A robot hand's palm folds about an upright 4 mm steel shaft. This bearing carries the shaft's lower end and the fork that turns with it.

Heights count from the top of the aluminium block in which it sits:
- the seat is a 6 mm reamed hole, 4 mm deep;
- the fork's underside lies at 5.0 mm, and should rest there with about 0.1 mm of end play;
- a crank turns beside it, on an axis 18.5 mm from the shaft's. Between 2.5 and 4.8 mm its arm sweeps a circle of 14.9 mm radius.

A push of 25 N on a fingertip puts about 65 N sideways on this bearing. It only rocks, through 57 degrees, and gets grease at assembly. One per hand, 200 a year.

Slow rocking under 65 N needs no ball bearing. A greased phosphor bronze bush does, turned in one chucking and pressed in.

The fork stands well above the block, so I let the bush's flange bridge the distance: 4.9 mm high, which leaves the 0.1 mm of end play and saves a separate spacer. The passing crank arm limits its width. From the shaft's axis there is 18.5 − 14.9 = 3.6 mm of room, so the flange has a radius of 3.4 mm and clears the arm by 0.2 mm.

The spigot below is 3 mm long and 6.04 mm across, for a press fit in the 6 mm hole. The bore of 4.04 mm runs through the whole 7.9 mm, so the side load comes to about 2 MPa.

CAD program (build123d, mm):

```python
"""Fold bush."""

import cmath
import math
from types import SimpleNamespace as Sizes
from build123d import *

PLAY, RUN, PRESS, GLUE = 0.1, 0.04, 0.02, 0.03  # beside a moving face; on a running diameter; on a pressed one; on a bonded one
LEAD_IN = 0.2
PIN, STOUT_PIN, AXLE, SHAFT = 2, 2.5, 3, 4  # light and heavily loaded link pins, joint pins, fold and swivel shafts
OVERSIZE = 0.01  # of a shoulder pin's shank, as no reamer is under 2
CLEAR = {1.6: 1.8, 2: 2.2, 2.5: 2.7, 3: 3.4}
SUNK_HEAD = {1.6: 3.6, 2: 4.48, 2.5: 5.6}  # the full cones of ISO 7046 and ISO 10642
PRELOAD = 0.02
THRUST_BEARING = Sizes(bore=3, d=6, high=3.5, washer=1, springs=2, thick=0.3, cone=0.15, gap=0.1)
LARGE_THRUST_BEARING = Sizes(bore=3, d=8, high=3.5, washer=1, springs=1, thick=0.5, cone=0.2, gap=0.15)
for bearing in (THRUST_BEARING, LARGE_THRUST_BEARING):
    bearing.stack = bearing.high + bearing.springs * bearing.thick + bearing.cone - PRELOAD
SEAT_PLAY = 0.05  # round a thrust bearing, which centres itself on its balls
SCREW_BUSH = Sizes(bore=3.02, seat=THRUST_BEARING.d + SEAT_PLAY, long=1.3)  # faced at assembly to give the springs their PRELOAD
BUSH = Sizes(d=4.5, long=3, flange=5.3, rim=1.2)
SHAFT_BUSH = Sizes(d=6, long=3, flange=8, rim=0.6)
FOLD_BUSH = Sizes(flange=6.8, rim=4.9)  # the fork stands on it
THIN_LINK = 1.2
SHOULDER_PIN = Sizes(shank=2.8, journal=THIN_LINK + 2 * PLAY, head=3.3, high=0.5)  # pressed home on its shoulder, it leaves the link free
SPRING_PIN = Sizes(long=16, neck=1.7, groove=1.5)
SPINE_Y = (11, 14.5)
PIVOT = Sizes(d=8, seat=10, flange=14, rim=0.5, cap=13, cap_thick=2, lobe=7.5, play=0.03)  # the bush is reamed again once it is pressed in
SADDLE = Sizes(z=(101.2, 111.8), x=(-26.4, -14.5), web=4.6, lug=4.3, tube=6, shoulder=106.3, key=-19.5 + 104.5j, key_long=10)  # the key slides in the fork, and turns the saddle with it
HEEL = Sizes(foot=48.9, foot_top=27, top=47.4, round=12.5, back=15, ear=5.7, boss=6, boss_foot=37.5, roof=2, spigot=21, spigot_foot=11, room=7.5 - 7j)
FLANGE = Sizes(d=53, high=10, neck=37, top=18, recess=24.4, recess_deep=3.2, ledge=6.2, way=14, screws=29, notch=(7.5, 1.5, 7.5), set_screw=14.2)
SHELL = [(21.5, 27, 27, 27, 2, 2, 2.45), (26, 27, 27, 27, 2, 2, 2.45), (31, 27.9, 26.9, 26.8, 2.05, 2.1, 2.5), (36, 29.3, 26.7, 26.4, 2.15, 2.3, 2.6),
         (45, 33, 26.2, 25.6, 2.4, 2.8, 2.9), (55, 37.8, 25.6, 25, 2.7, 3.4, 3), (65, 41.3, 25, 24.6, 3, 3.7, 3), (75, 43.4, 24.4, 24.3, 3.2, 3.8, 3),
         (88, 44.7, 23.8, 23.9, 3.4, 3.9, 3), (100, 45, 23.2, 23.5, 3.6, 4.1, 3), (115, 44.5, 22.3, 23, 4, 4.4, 2.6), (127, 43.5, 21.5, 22.6, 4.4, 4.8, 2.1),
         (140, 41.7, 20.6, 22.3, 4.6, 5, 2), (156, 39.5, 19.4, 22, 4.6, 5, 2)]
SEAM = 0.1
WRIST_RING = Sizes(d=2 * SHELL[0][1], foot=52.6, top=SHELL[0][0] - SEAM, land=0.6)


def xy(place, z=0):
    return Vector(place.real, place.imag, z)


def outline(*discs):
    """A face bounded by a belt round the discs."""
    discs = [(complex(c), r) for c, r in discs]
    runs = []
    for (a, ra), (b, rb) in zip(discs, discs[1:] + discs[:1]):
        out = (b - a) / abs(b - a) * cmath.rect(1, -math.acos(round((ra - rb) / abs(b - a), 12)))
        runs.append((a + ra * out, b + rb * out))
    edges = []
    for (centre, r), (_, start), (end, onward) in zip(discs, runs[-1:] + runs, runs):
        if r and abs(end - start) > 1e-6:
            sweep = cmath.phase((end - centre) / (start - centre)) % math.copysign(math.tau, r)
            edges.append(Edge.make_three_point_arc(xy(start), xy(centre + (start - centre) * cmath.rect(1, sweep / 2)), xy(end)))
        if abs(onward - end) > 1e-6:
            edges.append(Edge.make_line(xy(end), xy(onward)))
    return Face(Wire(edges))


def polygon(*corners):
    return outline(*((c, 0) for c in corners))


def turned(*corners, mode=Mode.ADD):
    """Revolves the corners (diameter, z) about Z."""
    corners = [complex(d / 2, z) for d, z in corners]
    revolve(Plane.XZ * polygon(*(c for k, c in enumerate(corners) if abs(c - corners[k - 1]) > 1e-6)), Axis.Z, mode=mode)


def pin_profile(d, long):
    return [(0, -long / 2), (d - 0.3, -long / 2), (d, 0.3 - long / 2), (d, long / 2 - 0.2), (d - 0.3, long / 2), (0, long / 2)]


def bush_profile(bore, d, long, flange, rim):
    d += PRESS * (1 if d < 6 else 2)
    return [(bore, -long), (d - 2 * LEAD_IN, -long), (d, LEAD_IN - long), (d, 0), (flange, 0), (flange, rim), (bore + 2 * LEAD_IN, rim), (bore, rim - LEAD_IN)]


def sleeve_profile(bore, d, long):
    return [(bore, 0), (d - 2 * LEAD_IN, 0), (d + 2 * PRESS, LEAD_IN), (d + 2 * PRESS, long), (bore, long)]


SADDLE_LONG = SADDLE.z[1] - SADDLE.z[0]
CAP_SINK = (SUNK_HEAD[2.5] - CLEAR[2.5]) / 2
JOURNAL_END = -SHOULDER_PIN.journal
PIN_END = JOURNAL_END - SHOULDER_PIN.shank
PROFILES = {"joint_bush": bush_profile(AXLE + RUN, BUSH.d, BUSH.long, BUSH.flange, BUSH.rim),
            "shaft_bush": bush_profile(SHAFT + RUN, SHAFT_BUSH.d, SHAFT_BUSH.long, SHAFT_BUSH.flange, SHAFT_BUSH.rim),
            "fold_bush": bush_profile(SHAFT + RUN, SHAFT_BUSH.d, SHAFT_BUSH.long, FOLD_BUSH.flange, FOLD_BUSH.rim),
            "pivot_bush": bush_profile(PIVOT.d, PIVOT.seat, SPINE_Y[1] - SPINE_Y[0] + PIVOT.rim, PIVOT.flange, PIVOT.rim),
            "screw_bush": sleeve_profile(SCREW_BUSH.bore, SCREW_BUSH.seat, SCREW_BUSH.long), "saddle_tube": sleeve_profile(SHAFT + RUN, SADDLE.tube, SADDLE_LONG),
            "pivot_cap": [(CLEAR[2.5], 0), (PIVOT.cap, 0), (PIVOT.cap, PIVOT.cap_thick - 0.6), (PIVOT.cap - 1.2, PIVOT.cap_thick), (SUNK_HEAD[2.5], PIVOT.cap_thick), (CLEAR[2.5], PIVOT.cap_thick - CAP_SINK)],
            "shoulder_pin": [(0, PIN_END), (PIN - 0.3, PIN_END), (PIN + OVERSIZE, PIN_END + 0.2), (PIN + OVERSIZE, JOURNAL_END), (STOUT_PIN, JOURNAL_END), (STOUT_PIN, 0), (SHOULDER_PIN.head, 0),
                             (SHOULDER_PIN.head, SHOULDER_PIN.high), (0, SHOULDER_PIN.high)],
            "spring_pin": [*pin_profile(STOUT_PIN, SPRING_PIN.long)[:3], *((d, side * SPRING_PIN.groove / 2) for side, sizes in ((-1, (STOUT_PIN, SPRING_PIN.neck)), (1, (SPRING_PIN.neck, STOUT_PIN))) for d in sizes),
                           *pin_profile(STOUT_PIN, SPRING_PIN.long)[3:]],
            "wrist_ring": [(HEEL.foot + 2 * GLUE, FLANGE.top), (WRIST_RING.foot, FLANGE.top), (WRIST_RING.d, WRIST_RING.top - WRIST_RING.land), (WRIST_RING.d, WRIST_RING.top), (HEEL.foot + 2 * GLUE, WRIST_RING.top)]}
name = "fold_bush"

with BuildPart() as piece:
    turned(*PROFILES[name])

result = piece.part
```
